- Holds the lower end of a gear pin in the aluminium deck of a small servo.
- The pin is hardened, 2.5 mm h5, with 0.3 mm chamfers at its ends, and doesn't turn. It enters from above by hand and must pull out again for a gear change.
- Taking the deck's surface as z = 0, a steel gear with a flat lower face, 15.7 mm across, runs on the bush at up to 5,330 rpm. It must stay clear of the deck.
- Under part of the bush the deck ends at z = -2.3, above the motor. It must not be broken through.
- The deck can be bored to suit.
- At stall the pin pushes sideways with about 190 N.
- Greased; up to about 90 °C. One per servo, 1,500 a year.

A pin that is pulled out and refitted would soon widen a hole in aluminium, and the gear needs a face to run on. A turned and reamed brass bush gives both.

It is 2.2 mm long and stands 0.2 mm above the deck, which keeps the wheel off it. The lower end is then at -2.0, with 0.3 mm of deck left over the motor. Less the 0.2 mm lead-in and the pin's chamfer, the pin bears on 1.7 mm: 190 / (2.5 × 1.7) = 45 MPa.

The outside is 4.52 mm for a 4.5 mm bore. The bore is reamed down to z = -1.5, and a 4.3 mm pilot hole goes on to -2.0. A nose 4.2 mm across and 0.5 mm long leads the bush in and fits that pilot hole. With 0.3 mm of slack in the bore it can't keep the bush straight, so the press must.

The bore is 2.51 mm, for 0.01 mm of play. Pressing narrows it, so it is sized again in place. The gear runs on the flat top, a ring from 2.9 to 4.3 mm across.

CAD program (build123d, mm):

```python
"""Pin bush. It stands on its nose at z = 0, which lies 2.0 mm below the deck's surface; the pin enters at the top."""

from typing import NamedTuple
from build123d import *

MOUTH = 0.2
EDGE = 0.1
PRESS = 0.02
CENTRE_PIN_D = 2.5


class Bush(NamedTuple):
    pin: float
    outside: float
    length: float


LOWER_BUSH = Bush(CENTRE_PIN_D, 4.5, 2.2)
BUSH_PLAY = 0.01
BUSH_NOSE = 0.3
BUSH_NOSE_L = 0.5
bush = LOWER_BUSH

bore, nose, seat = (bush.pin + BUSH_PLAY) / 2, (bush.outside - BUSH_NOSE) / 2, (bush.outside + PRESS) / 2
with BuildPart() as part:
    with BuildSketch(Plane.XZ):
        Polygon((bore, 0), (nose, 0), (nose, BUSH_NOSE_L), (seat, BUSH_NOSE_L + seat - nose), (seat, bush.length - EDGE),
                (seat - EDGE, bush.length), (bore + MOUTH, bush.length), (bore, bush.length - MOUTH), align=None)
    revolve(axis=Axis.Z)

result = part.part
```
